- Carries a motor's power socket and covers the leads where they leave the housing.
- Datum: middle of the box's underside, 1 mm above the housing's flat seat; x points forward.
- Screws: four M4 into the housing at x = ±23.5, y = ±22.5, metal to metal so the box is earthed. A foam gasket, 1.5 mm thick, fills the 1 mm gap between.
- Socket faces forward: flange 40 square, M3 screws 33 apart, insert 24.6 across reaching 10 back from the flange.
- Three leads rise at x = −12.5; they and the earth lead need a spare turn, up to 40 high and 24 long.
- A 100 N pull on the plug, 41.5 out from the socket's flange.
- Hosed down, knocked about.
- Room: 60 high, 80 long, 80 wide.
- 1,500 a year.

A closed shell with one heavy wall suits a gravity die casting in A356, cast foot up so the hollow draws straight out. Walls are 3.5 mm with 1° of draft, and the top edges are bevelled. At 46 mm high, the room inside reaches 42.5 mm and clears the leads' 40 mm turn.

The front wall is milled square and left 10.5 mm thick. It surrounds the socket's insert and gives blind M3 threads 5.5 mm deep, so no screw hole opens into the box. The socket's axis is 25 mm up, which sets its flange 5 mm above the underside. The plug's pull gives 100 × 41.5 / 33 = 126 N across two screws.

Four bare lands, 1 mm high, lie under the M4 screws. They carry the earth path and stop the gasket at two thirds of its thickness. The foot is stepped to 7 mm where the screws bear.

The part in FreeCAD (millimetres):

```python
"""Power box."""

import FreeCAD as App
import Part
from FreeCAD import Vector
import math

DRAFT = 1
CLEARANCE = {3: 3.4, 4: 4.5, 5: 5.5, 8: 9}
TAP_DRILL = {3: 2.5, 4: 3.3, 5: 4.2, 8: 6.8, 12: 10.2}
GASKET_GAP = 1
FOOT_L, FOOT_W, FOOT_T, STEP_W, STEP_T, FOOT_RADIUS = 66, 70, 3.5, 62, 7, 5
BOX_H, BOX_REAR, BOX_W, BOX_BEVEL, BOX_WALL = 46, -21, 50, 6, 3.5
BOX_SCREWS = [(a * 23.5, b * 22.5) for a in (1, -1) for b in (1, -1)]
BOX_LAND_X, BOX_LAND_END, BOX_LAND_Y = 19.5, 30, 18.5  # where the lands under the screws begin and end
BOX_FACE, BOX_FACE_W, BOX_FACE_T = 38, 43, 12.5  # the front wall as cast
POWER_H, POWER_BORE = 25, 25  # the socket's axis above the underside, and its hole
POWER_HOLES = 33
POWER_SCREWS = [(a * POWER_HOLES / 2, b * POWER_HOLES / 2) for a in (1, -1) for b in (1, -1)]


def drafted(depth, angle=DRAFT):
    return depth * math.tan(math.radians(angle))


def tapped(d, thread, drilled, place):
    """A blind tapped hole going in along -X from that place: the thread at its major diameter, the core hole and the drill's point."""
    core = TAP_DRILL[d]
    inward = Vector(-1, 0, 0)
    point = Part.makeCone(core / 2, 0, core / 2 / math.tan(math.radians(70)), place + inward * drilled, inward)
    return Part.makeCylinder(d / 2, thread, place, inward).multiFuse([
        Part.makeCylinder(core / 2, drilled, place, inward),
        point,
    ])


BOX_ROOM = [(-17.5, 9.5), (-12, 11.5), (-8, 21.5), (14, 21.5), (15.5, 13.5), (BOX_FACE - BOX_FACE_T, 13.5)]
BOX_PLAN = [(BOX_REAR, 12.5), (-14.5, 15), (-10.5, BOX_W / 2), (17, BOX_W / 2), (18.5, 17.5), (27.2, 17.5), (27.7, BOX_FACE_W / 2), (BOX_FACE, BOX_FACE_W / 2)]


def rounded_wire(points, radius, inset, height):
    """A closed wire through counterclockwise points, drawn in by the inset, with every corner rounded."""
    points = [Vector(x, y, height) for x, y in points]
    count = len(points)
    arcs = []
    for i, p in enumerate(points):
        a = (p - points[i - 1]).normalize()
        b = (points[(i + 1) % count] - p).normalize()
        turn = a.cross(b).z
        spread = 1 + a.dot(b)
        inward = Vector(-a.y - b.y, a.x + b.x, 0) * (1 / spread)
        corner = p + inward * inset
        centre = corner + inward * math.copysign(radius, turn)
        setback = radius * abs(turn) / spread
        middle = centre + (corner - centre).normalize() * radius
        arcs.append((corner - a * setback, middle, corner + b * setback))
    edges = []
    for i, arc in enumerate(arcs):
        edges.append(Part.Arc(*arc).toShape())
        edges.append(Part.LineSegment(arc[2], arcs[(i + 1) % count][0]).toShape())
    return Part.Wire(edges)


def mirrored_outline(side, radius, height=0):
    """A rounded outline from the points of its +Y side, drawn in by the draft that it has at that height."""
    return rounded_wire(both_flanks(side), radius, drafted(height), height)


def foot_outline(width, height=0):
    """The foot's outline at that height, its corner radii shrinking with the draft."""
    inset = drafted(height, 3 * DRAFT)
    side = [(-FOOT_L / 2, width / 2), (FOOT_L / 2, width / 2)]
    return rounded_wire(both_flanks(side), FOOT_RADIUS - inset, inset, height)


def box_roof(wall):
    """The box seen from the front, inside a wall of that thickness: its top edges are bevelled."""
    half, top = BOX_W / 2 + 2, BOX_H - wall
    bevel = BOX_BEVEL + 2.8 + 0.4 * wall
    points = [(half, 0), (half, top - bevel), (half - bevel, top), (bevel - half, top), (-half, top - bevel), (-half, 0)]
    roof = Part.makePolygon([Vector(-FOOT_L, y, z) for y, z in points + points[:1]])
    return Part.Face(roof).extrude(Vector(2 * FOOT_L, 0, 0))


def power_box_body():
    room = Part.makeLoft([mirrored_outline(BOX_ROOM, 2, z) for z in (0, BOX_H)], True, True)
    room = room.common(box_roof(BOX_WALL))
    body = Part.makeLoft([mirrored_outline(BOX_PLAN, 1.5, z) for z in (0, BOX_H + 1)], True, True)
    body = body.common(box_roof(0))
    for width, high in ((FOOT_W, FOOT_T), (STEP_W, STEP_T)):
        foot = Part.makeLoft([foot_outline(width, z) for z in (0, high)], True, True)
        body = body.fuse(foot).removeSplitter()
    return body.cut(room)


SOCKET_TAPPING = (5.5, 6.5)
POWER_SEAT = BOX_FACE - 2  # the socket's seat, milled square


def both_flanks(side):
    return [(x, -y) for x, y in side] + side[::-1]


box = power_box_body()

# the lands, on which the screws draw it down metal to metal
lands = []
for x in (BOX_LAND_X, -BOX_LAND_END):
    for y in (BOX_LAND_Y, -FOOT_W):
        lands.append(Part.makeBox(BOX_LAND_END - BOX_LAND_X, FOOT_W - BOX_LAND_Y, GASKET_GAP, Vector(x, y, -GASKET_GAP)))
underside = Part.Face(foot_outline(FOOT_W)).extrude(Vector(0, 0, -GASKET_GAP))
box = box.multiFuse([underside.common(land) for land in lands]).removeSplitter()

seat = Vector(POWER_SEAT, 0, POWER_H)
box = box.cut(Part.makeBox(3, FOOT_W, 3 * BOX_H, seat - Vector(0, FOOT_W / 2, 3 * BOX_H / 2)))
box = box.cut(Part.makeCylinder(POWER_BORE / 2, BOX_FACE_T + 1, seat, Vector(-1, 0, 0)))
for y, z in POWER_SCREWS:
    box = box.cut(tapped(3, *SOCKET_TAPPING, seat + Vector(0, y, z)))
for x, y in BOX_SCREWS:
    box = box.cut(Part.makeCylinder(CLEARANCE[4] / 2, STEP_T + GASKET_GAP, Vector(x, y, -GASKET_GAP)))

result = box.removeSplitter()
Part.show(result)
```
